This piece joins a cart's tiller hinge to the hub that turns the steering. Sizes are from the steering axis, y forward.
- Below: a round steel hub, 78 mm in diameter, to which it is fixed for good.
- Above: two upright hinge ears, each 8 mm thick and 70 mm apart over their outsides, standing on it from y -74 to y 24.
- An M12 bolt on the axis passes down through it and clamps the hub to the spindle. Its head sits between the ears.
- The operator may pull with 400 N at 0.91 m above the hub, and steers through it all day.
- Used outdoors. 200 a year.

The pull gives 400 × 0.91 = 364 N m, which has to pass from two thin ears into a round hub. A flat plate does it: the ears are welded along its edges and stiffen it where it overhangs the hub at the rear. It is laser-cut from 8 mm S355, the same thickness as the ears, so the welds join equal sections.

The width of 70 mm is flush with the ears. That leaves no ledge for a fillet weld on their outsides, and one on the inside alone is pried open at its root: a sideways pull lifts one ear with 364 / 0.062 = 5,900 N. So the plate's top edge has a bevel of 4 mm x 45° along each ear, welded full from outside, besides the fillet on the inside. Over the ear's 98 mm this outer weld alone carries the 5,900 N at 5,900 / (98 × 4) = 15 MPa. Each ear still stands on 4 mm of flat, and 4 mm of square edge stays below the bevel for the weld to the hub. The bevel is milled after cutting, in one pass from end to end; the weld runs out ahead of the ear. The rear edge lies at y -74, where the ears end. The front edge and both sides stop at 35 mm from the axis, up to 4 mm inside the hub's edge, which leaves a ledge for the fillet weld to the hub along the 34 mm of each that lie nearest the axis. Elsewhere the plate overhangs the hub, by 6 mm at the front corners and 35 mm at the rear, and the weld runs on underneath, against the hub's side. It has to go all round: with a throat of 2 mm, the three ledges alone would carry the 364 N m at about 150 MPa, the full ring at about 40 MPa. The front corners have a radius of 10 mm, the rear ones 3 mm. The bolt hole is 13.5 mm, normal clearance for M12, so the bolt doesn't have to locate anything.

The model, in CadQuery:

```python
"""Clevis base."""

import cadquery as cq

CLEAR = {3: 3.4, 4: 4.5, 5: 5.5, 6: 6.6, 8: 9, 10: 11, 12: 13.5}  # ISO 273 medium
HUB_D = 78
EAR_T, EAR_X, TILLER_AT = 8, 27, (-8, 695)
EAR_SPAN = 2 * (EAR_X + EAR_T)

EAR_REAR = -66
BEVEL = 4  # under each ear's outside, welded full

rear, front = TILLER_AT[0] + EAR_REAR, HUB_D / 2 - 4

base = (
    cq.Workplane("XY")
    .moveTo(0, (rear + front) / 2)
    .rect(EAR_SPAN, front - rear)
    .extrude(EAR_T)
    .edges("|Z").edges("<Y").fillet(3)
    .edges("|Z").edges(">Y").fillet(10)
    .moveTo(0, 0)
    .circle(CLEAR[12] / 2)
    .cutThruAll()
)

for s in (1, -1):
    bevel = (
        cq.Workplane("XZ")
        .polyline([
            (s * (EAR_SPAN / 2 - 2 * BEVEL), EAR_T + BEVEL),
            (s * (EAR_SPAN / 2 + BEVEL), EAR_T - 2 * BEVEL),
            (s * (EAR_SPAN / 2 + BEVEL), EAR_T + BEVEL),
        ])
        .close()
        .extrude(100, both=True)
    )
    base = base.cut(bevel)

result = base
```
